- Seals a service cover on a robot's hollow lower arm, in a hall with dust and spilt drinks (IP54).
- The cover is flat steel, 3 mm thick, 140 x 170 mm with corners of 14 mm.
- The seat on the arm is a painted casting surface, not machined. Its opening is 90 x 120 mm with corners of 14 mm.
- Four M6 screws on 114 x 144 mm, centred on the opening, pull the cover down.
- Grease may reach it from inside.
- Cables run behind the opening; nothing may stick out into it.
- The cover comes off for service and goes back on.
- 400 a year.

An unmachined seat is slightly uneven, so the gasket must be soft enough to follow it and thick enough to have something to give. I use soft closed-cell NBR sponge, 3 mm thick; NBR stands grease. Solid sheet, 1.5 mm thick, would have to be squeezed to about 1.2 mm, a fifth of its thickness. The screws can't do so all round: even soft solid rubber needs about 0.5 MPa for that, or 12 N on each mm of the border, and the 3 mm cover then bows by about 2 mm between screws 144 mm apart. Half way along the long sides such a gasket stays loose, and dust and drink can get in.

The screws are turned only until the sponge is 2 mm thick beside them, and threadlocker holds them there. That takes about 0.06 MPa, under which the cover bows by about 0.25 mm, so some 0.7 mm of squeeze is left half way between the screws to take up the uneven seat.

It is die-cut flat in one stroke. The outline follows the cover, so no edge hangs out to be caught. The window is 92 x 122 mm, 1 mm back from the opening on every side, and stays clear of the cables even if the gasket shifts a little.

That leaves a border 24 mm wide. The four 6.6 mm holes lie inside it, near its corners, with about 18 mm of rubber towards the window and 9 towards the outside. The screws therefore pass through the seal without opening a path, and they also hold the gasket in place while the cover goes on.

The model, in FreeCAD:

```python
"""Arm gasket."""

import FreeCAD as App
import Part
from FreeCAD import Vector

CLEARANCE = {3: 3.4, 4: 4.5, 5: 5.5, 6: 6.6, 8: 9, 10: 11, 12: 13.5, 16: 17.5, 20: 22}

ARM_COVER = (140, 170)
GASKET_SHEET = 3  # soft NBR sponge, squeezed to 2 beside the screws


def centred(width, height, radius, thickness):
    box = Part.makeBox(width, height, thickness, Vector(-width / 2, -height / 2, 0))
    upright = [e for e in box.Edges if e.BoundBox.ZLength > thickness / 2]
    return box.makeFillet(radius, upright)


size, radius = ARM_COVER, 14
panel = centred(size[0], size[1], radius, GASKET_SHEET)
window = centred(size[0] - 48, size[1] - 48, 14, GASKET_SHEET)
holes = [
    Part.makeCylinder(CLEARANCE[6] / 2, GASKET_SHEET, Vector(u * (size[0] - 26) / 2, v * (size[1] - 26) / 2, 0))
    for u in (-1, 1)
    for v in (-1, 1)
]

result = panel.cut([window] + holes)
Part.show(result)
```
